The dial shaft of a wooden combination lock is a cross of two flat strips, and this is the strip that must fix the dial's scale at one angle to the lock's first disc; 20,000 are needed a year. Measured back from the knob's front face, the knob, scale and front bush fill 0 to 20 mm, a gear sits at 20.55 to 24.55 with a bush behind it to 28.55, the disc sits at 32.85 to 36.85, and a fixed axle begins at 41.35. All have 4 mm wide slots for this strip, reaching 4.95 mm from the axis on one side and 5.7, 4.95 and 4.2 mm on the other for the three groups in turn; the second strip, also 4 mm thick, is slotted from its rear end up to 19.2 mm, and the dial turns with up to 0.15 N m.

Flat strips suit a laser, and a cross drives every piece on it without pins or glue. The strip is 4 mm birch plywood.

One edge is straight, 5 mm from the axis. The other steps from 5.75 to 5 to 4.25 mm. Scale and disc both have slots of unequal reach, so each goes on at one angle only, and the two agree as long as both have their marked faces to the front: turned over, either still fits. The steps at 20.55 and 32.85 mm are shoulders that set where the gear and the disc stop.

Every width is 0.1 mm over its slot, for a press fit. An 18 mm wide head keeps the knob from coming off the front.

A 4 mm slot runs from the head to 19.2 mm, where it meets the root of the other strip's slot. The tip stands 1.5 mm past the disc to lead it on, and stops 3 mm short of the fixed axle.

The part in CadQuery (millimetres):

```python
"""Spindle blade. Its one straight edge keys the scale to the drive disc."""

import cadquery as cq

T = 4  # birch plywood, sanded and sorted to 3.8 to 4; joints grip on cut sizes, never on the thickness
PLAY = 0.25
GAP = 4.6
OUTER_Y = -2 * T - GAP
FACE_Y, GAP_Y = OUTER_Y - T, -T - GAP / 2
WIDE_ARM, ARM, NARROW_ARM = 5.75, 5, 4.25  # half widths of a cross; each step is a shoulder
PILOT = 1.5
DIAL_HEAD = ((4, -3.5, 2), (6, -2, 1), (9, -2, 1.5), (9, 0))
KNOB_DISCS = 3
GEAR_Y = GAP_Y - T / 2
BOLT_ROOM = 0.5  # more play in front of the lock's layers
LAYERS = [BOLT_ROOM + k * (T + PLAY) for k in range(7)]
PASSING = 1  # room behind the drive disc, the lock's first, which floats and tilts
DRIVE_Y = LAYERS[2] - PASSING - T


def shape(*corners):
    """A polygon; a third number rounds that corner."""
    body = cq.Workplane("XY").polyline([corner[:2] for corner in corners]).close().extrude(T)
    for x, y, *radius in corners:
        if radius:
            body = body.edges("|Z").edges(cq.selectors.NearestToPointSelector((x, y, T / 2))).fillet(radius[0])
    return body


KNOB_Y = FACE_Y - PLAY - KNOB_DISCS * T
SPINDLE = ((WIDE_ARM, GEAR_Y - KNOB_Y), (ARM, DRIVE_Y - KNOB_Y), (NARROW_ARM, DRIVE_Y + T + PILOT - KNOB_Y))  # shoulders for the gear and the drive disc


def straight(sections):
    return ((ARM, sections[-1][1]),)


head = DIAL_HEAD
left = SPINDLE
right = straight(SPINDLE)
tip = 1


def edge(sections):
    starts = [0] + [end for _, end in sections]
    *corners, last = [(arm, y) for (arm, end), start in zip(sections, starts) for y in (start, end)]
    return [*head, *corners, (*last, tip)]


length = left[-1][1]
slot = cq.Workplane("XY").center(0, -length / 2).rect(T, 2 * length).extrude(T)

result = shape(*edge(right), *[(-x, *rest) for x, *rest in reversed(edge(left))]).cut(slot)
```
